This part joins a 10 kN press (15 kN at peak) to its cabinet and forms the visible work surface. Datum is the centre of the cabinet top, 700 wide (x) by 750 deep, y toward the operator.

- Cabinet: M10 threads at (0, ±305), (±200, ±305) and (±280, -155).
- Press bed: 610 x 320, 35 thick, lying on top, centred at (0, 105).
- Columns: Ø38 feet pass through at (±265, -15) and (±265, 225). Nuts with Ø66 washers clamp them from below, and each pulls 3.75 kN at peak.
- Guard: M6 screws come from above at (±250, ±355) and (±330, ±275).
- Cables: 32 mm grommets at (280, -305) and (±280, 305).
- Earth: M5 from below at (-150, -200).

The bed does the bending work. The surface is wiped daily. Twenty a year; save weight where you can.

Since the bed bends and this part is only clamped, a 15 mm S235 plate is enough. Under each washer the peak adds 3,750 N / 2,230 mm² = 1.7 MPa. It's laser-cut from ground plate, countersunk and tapped in a jig, then chrome-plated for wiping.

The bed covers a large area, so the plate is opened beneath it by a cross, 450 x 280 and 580 x 140 mm. That saves about 17 kg. The cross shape leaves the column seats whole, with at least 7 mm between washer and opening, and the bed still overlaps the edge by 15 mm or more.

Column holes are Ø39, because the bed locates the columns and this plate mustn't fight it. The M10 screws are countersunk to keep the surface clear. The M6 guard threads go right through; the M5 earth thread is blind, so it doesn't show on top.

The model, in CadQuery:

```python
"""Table."""

import math
import cadquery as cq

WIDTH, DEPTH = 700, 750
TUBE_R = 3
TABLE_T = 15
TABLE_BOLTS = [(x, y) for x in (-200, 0, 200) for y in (-305, 305)] + [(-280, -155), (280, -155)]
WAY_X, WAY_Y, WAY_D = 280, 305, 32  # cable ways through the table
SLUG_OPENING = ((450, 280), (580, 140))  # a cross-shaped opening in the table under the bed
AXIS_Y = 105
COLUMN_X = 265
COLUMN_Y = 120
SPIGOT_D = 38
PROFILE = 40
RAIL_FOOT_IN = 60  # each low rail is screwed to the table so far from its ends
EARTH_X = -150
EARTH_Y = -200
SIDES = (-1, 1)
POST_X, POST_Y = (WIDTH - PROFILE) / 2, (DEPTH - PROFILE) / 2
SPAN_X, SPAN_Y = WIDTH - 2 * PROFILE, DEPTH - 2 * PROFILE
PITCH = {3: 0.5, 4: 0.7, 5: 0.8, 6: 1, 8: 1.25, 10: 1.5, 12: 1.75, 16: 2}
CLEARANCE = {4: 4.5, 5: 5.5, 6: 6.6, 8: 9, 10: 11, 12: 13}
TAP_DRILL = {4: 3.3, 5: 4.2, 6: 5, 8: 6.8, 10: 8.5, 12: 10.2, 16: 14}


def grid(x, y, about=(0, 0)):
    return [(about[0] + i * x, about[1] + j * y) for i in SIDES for j in SIDES]


def rounded(w, l, r, at=(0, 0)):
    return cq.Workplane("XY").center(*at).rect(w, l).extrude(TABLE_T).edges("|Z").fillet(r)


def tapped_blind(at, size, depth):
    """A blind tapped hole, upwards from z = 0, for a screw that goes in by depth."""
    thread = math.ceil(depth + 1.5 * PITCH[size])
    end = thread + math.ceil(2 * PITCH[size])
    drilled = cq.Workplane("XY").center(*at).circle(TAP_DRILL[size] / 2).extrude(end)
    return drilled.union(cq.Workplane("XY").center(*at).circle(size / 2).extrude(thread))


WAYS = {"rear": (WAY_X, -WAY_Y), "left": (-WAY_X, WAY_Y), "right": (WAY_X, WAY_Y)}
RAIL_THREADS = grid(SPAN_X / 2 - RAIL_FOOT_IN, POST_Y) + grid(POST_X, SPAN_Y / 2 - RAIL_FOOT_IN)

table = rounded(WIDTH, DEPTH, TUBE_R)
for w, l in SLUG_OPENING:
    table = table.cut(rounded(w, l, 20, at=(0, AXIS_Y)))

table = (
    table.faces(">Z").workplane(origin=(0, 0, 0))
    .pushPoints(grid(COLUMN_X, COLUMN_Y, about=(0, AXIS_Y))).hole(SPIGOT_D + 1)
    .faces(">Z").workplane(origin=(0, 0, 0))
    .pushPoints(list(WAYS.values())).hole(WAY_D)
    .faces(">Z").workplane(origin=(0, 0, 0))
    .pushPoints(TABLE_BOLTS).cskHole(CLEARANCE[10], 2.24 * 10, 90)
    .faces(">Z").workplane(origin=(0, 0, 0))
    .pushPoints(RAIL_THREADS).hole(6)
    .cut(tapped_blind((EARTH_X, EARTH_Y), 5, 7))
)

result = table
```
